- Job: carries the lift of a pallet truck's ram from a central head down to both forks.
- Datum: x forward from the steering axis, y from the centreline, z up from the forks' top.
- Load: 30 kN upward on the head at x = 0.
- Head: its tail lies under the frame's top from x = 85 to 172, 52 wide, with its upper face at z = 320.65.
- On top: a guard 84 wide, x = 105 to 172.
- Two cross webs stand under the top, at x = 86 and x = 160.
- Forks: 685 over both, 55 deep, behind them a back plate with its rear face at x = 215.
- Rocker shaft: 25 diameter, 588 long, axis at x = 178, z = 31. It is slid in from the side after painting.
- The pump's ears swing past behind, as far as x = 55.
- Indoor use, damp floors. 3,000 a year.

The load has to spread from a head about 50 mm wide to a base of 685 mm, so I use one strip of 6.35 mm S355 plate, laser cut and bent four times into an arch. This saves a joint at each shoulder, where the legs leave the top.

The legs fall at 48° and end in upright skirts, which reach 55 mm below the forks' top and stand in line with the forks' outer sides. Each leg tapers from 150 mm at the foot to 86 mm at the head. Its rear edge starts at x = 65, clear of the pump's ears. The inside bend radius is 15 mm, and the top keeps a flat about 87 mm wide for the 84 mm guard.

In place the shaft ends 294 mm from the centreline, about 17 mm short of the sloping legs at the height of its axis, but it has to pass through one of them on its way in. A 25 mm bar needs about 25/sin 48° + 6.35/tan 48° = 39 mm along the slope, so each leg has a slot of 42 × 27 mm. The frame is welded to its neighbours and powder coated.

The part in CadQuery (millimetres):

```python
"""A frame."""

from math import atan2, cos, dist, pi, sin, tan
import cadquery as cq

PLATE_6 = 6.35
SPREAD = 685
FORK_DEPTH = 55
HEEL_REAR = 65
HEEL_FRONT = 215
HEAD_TOP, HEAD_REAR, HEAD_FRONT, HEAD_HALF, FRAME_BEND = 327, 86, 172, 50, 15
CREASE, SHOULDER = (SPREAD / 2 - PLATE_6, 3), (HEAD_HALF, HEAD_TOP - PLATE_6)  # inside corners of a leg
LEG_SLOPE = atan2(SHOULDER[1] - CREASE[1], CREASE[0] - SHOULDER[0])
LEG_LENGTH, LEG_TANGENT = dist(CREASE, SHOULDER), FRAME_BEND * tan(LEG_SLOPE / 2)
SHAFT_X = 178
SHAFT_Z = 31
SHAFT_D = 25


def arch(grow):
    """The room inside the A-frame, grown at the sides and top but not at its open foot."""
    wall = CREASE[0] + grow
    half = [
        (wall, -FORK_DEPTH),
        (wall, CREASE[1] + grow * tan(pi / 4 - LEG_SLOPE / 2)),
        (SHOULDER[0] + grow * tan(LEG_SLOPE / 2), SHOULDER[1] + grow),
    ]
    return (
        cq.Workplane("YZ", origin=(HEEL_REAR, 0, 0))
        .polyline(half + [(-y, z) for y, z in half[::-1]])
        .close()
        .extrude(HEEL_FRONT - HEEL_REAR)
        .edges("|X and (not <Z)")
        .fillet(FRAME_BEND + grow)
    )


# A leg seen square on; y runs down it to the crease.
leg = cq.Plane(origin=(0, *CREASE), xDir=(1, 0, 0), normal=(0, sin(LEG_SLOPE), cos(LEG_SLOPE)))
top, low = LEG_TANGENT - LEG_LENGTH, -LEG_TANGENT
end = low - LEG_LENGTH - HEAD_HALF

# What is cut away behind and in front of a leg, and the slot in it
waste = (
    cq.Workplane(leg)
    .workplane(offset=PLATE_6 + 1)
    .polyline([(HEEL_REAR - 1, end), (HEEL_REAR - 1, low), (HEEL_REAR, low), (HEAD_REAR, top), (HEAD_REAR, end)])
    .close()
    .polyline([(HEEL_FRONT + 1, end), (HEEL_FRONT + 1, low), (HEEL_FRONT, low), (HEAD_FRONT, top), (HEAD_FRONT, end)])
    .close()
    .moveTo(SHAFT_X, (CREASE[1] - SHAFT_Z) / sin(LEG_SLOPE) + PLATE_6 / 2 / tan(LEG_SLOPE))
    .slot2D(42, SHAFT_D + 2, 90)  # the rocker shaft goes in here
    .extrude(-HEAD_HALF)
)

result = arch(PLATE_6).cut(arch(0)).cut(waste).cut(waste.mirror("XZ"))
```
